- One half of an omni wheel, 110 mm across, that carries a mower's deck over grass. Two halves trap ten rollers between them.
- Datum: wheel axis and the flat joint between the halves.
- Five rollers 35 mm in diameter and 21 long, on 3 x 30 mm pins at radius 37.5. Midway between them, five of 21 mm, 13 long, on 3 x 20 mm pins at radius 44.5. All pins lie in the joint and turn with their rollers.
- Bearing: 8 x 16 x 5 mm, between 2 and 7 mm from the joint; its outer ring turns with the wheel.
- The other half has five clearance holes at radius 15.5, in line with the small rollers. Screws of 2.9 mm reach 6.5 mm into this half.
- Load 78 N, possibly on one roller. Water and grit.
- Two a mower, 20,000 a year.

Ten pins have to be trapped at once, and a moulding gets all their grooves for nothing. Glass-filled nylon is stiff enough: with 78 N on one small roller, whose pin has the least groove to rest in, each end of the pin presses 39 N onto 3 x 3 mm, or 4.3 MPa.

The half is a plate 4.5 mm thick and 101 mm across, so it stays 4.5 mm inside the rolling circle. Open pockets clear the rollers by 0.5 mm at each end, and half-round grooves beside them let the pins turn, with 0.12 mm of clearance.

Only where depth is needed does it rise to 7 mm. A 22 mm boss holds the bearing, and five 6 mm bosses take the screws, whose 6.5 mm would come through the plate.

A moulded bore isn't round enough for a bearing, so the seat is turned to 15.92 mm. That grips the turning outer ring by 0.08 mm. A lip behind it stops the bearing 2 mm from the joint.

CAD program (FreeCAD, mm):

```python
"""Outer wheel hub."""

from math import cos, radians, sin

import FreeCAD as App
import Part
from FreeCAD import Vector

BEARINGS = {"688": (8, 16, 5)}
PLASTIC_GRIP = 0.08  # a turned seat's undersize in a plastic wheel
OMNI_R = 55
ROLLERS, OMNI_HALF, OMNI_PLATE, OMNI_SCREW_R = 5, 7, 4.5, 15.5
BIG_ROLLER, SMALL_ROLLER, ROLLER_PIN = (35, 21, 30), (21, 13, 20), 3  # diameter, length, length of its pin


def ring_of(count, radius, start=0):
    angles = [radians(start + 360 * k / count) for k in range(count)]
    return [(radius * cos(a), radius * sin(a)) for a in angles]


def discs(diameter, centres, start, end):
    return [Part.makeCylinder(diameter / 2, end - start, Vector(x, y, start)) for x, y in centres]


def block(u0, u1, v0, v1, height, radius):
    box = Part.makeBox(u1 - u0, v1 - v0, height, Vector(u0, v0, 0))
    return box.makeFillet(radius, [e for e in box.Edges if e.BoundBox.ZLength > height / 2])


def around(count, shape, start=0):
    return [shape.rotated(Vector(0, 0, 0), Vector(0, 0, 1), start + 360 * k / count) for k in range(count)]


def spin(profile):
    """Revolves a half section of corners (r, z) about z."""
    points = [Vector(r, 0, z) for r, z in profile]
    face = Part.Face(Part.makePolygon(points + points[:1]))
    return face.revolve(Vector(0, 0, 0), Vector(0, 0, 1), 360)


SMALL_PILOT = 2.3
STOCK = 0.4  # left on cast faces that are machined, at their narrowest


def bore(diameter, mouth, floor, lead_in=0.5):
    """A turned bore with a lead-in."""
    r, way = diameter / 2, 1 if floor > mouth else -1
    return spin([(r - 4, mouth), (r + lead_in, mouth), (r, mouth + way * lead_in), (r, floor), (r - 4, floor)])


ROLLER_SETS = ((BIG_ROLLER, 0), (SMALL_ROLLER, 180 / ROLLERS))
OMNI_SCREWS = ring_of(ROLLERS, OMNI_SCREW_R, 180 / ROLLERS)
OMNI_BORE = (BEARINGS["688"][1] - PLASTIC_GRIP, OMNI_HALF, OMNI_HALF - BEARINGS["688"][2])


def omni_hub_moulding():
    _, seat, width = BEARINGS["688"]
    part = Part.makeCylinder(OMNI_R - 4.5, OMNI_PLATE)
    for (diameter, length, pin), start in ROLLER_SETS:
        pocket = block(OMNI_R - diameter - 0.6, OMNI_R + 5, -length / 2 - 0.5, length / 2 + 0.5, OMNI_PLATE, 1)
        part = part.cut(around(ROLLERS, pocket, start))
    part = part.fuse(discs(seat + 6, [(0, 0)], OMNI_PLATE, OMNI_HALF) + discs(6, OMNI_SCREWS, OMNI_PLATE, OMNI_HALF))
    part = part.removeSplitter()
    for (diameter, length, pin), start in ROLLER_SETS:
        groove = Part.makeCylinder(
            ROLLER_PIN / 2 + 0.12, pin + 0.8, Vector(OMNI_R - diameter / 2, -(pin + 0.8) / 2, 0), Vector(0, 1, 0)
        )
        part = part.cut(around(ROLLERS, groove, start))
    part = part.cut(spin([
        (0, 0),
        (seat / 2 - 1.2, 0),
        (seat / 2 - 1.1, OMNI_HALF - width + STOCK),
        (seat / 2 - STOCK - 0.1, OMNI_HALF - width + STOCK),
        (seat / 2 - STOCK, OMNI_HALF),
        (0, OMNI_HALF),
    ]))
    return part.cut(discs(SMALL_PILOT, OMNI_SCREWS, 0, OMNI_HALF))


result = omni_hub_moulding().cut(bore(*OMNI_BORE)).removeSplitter()
Part.show(result)
```
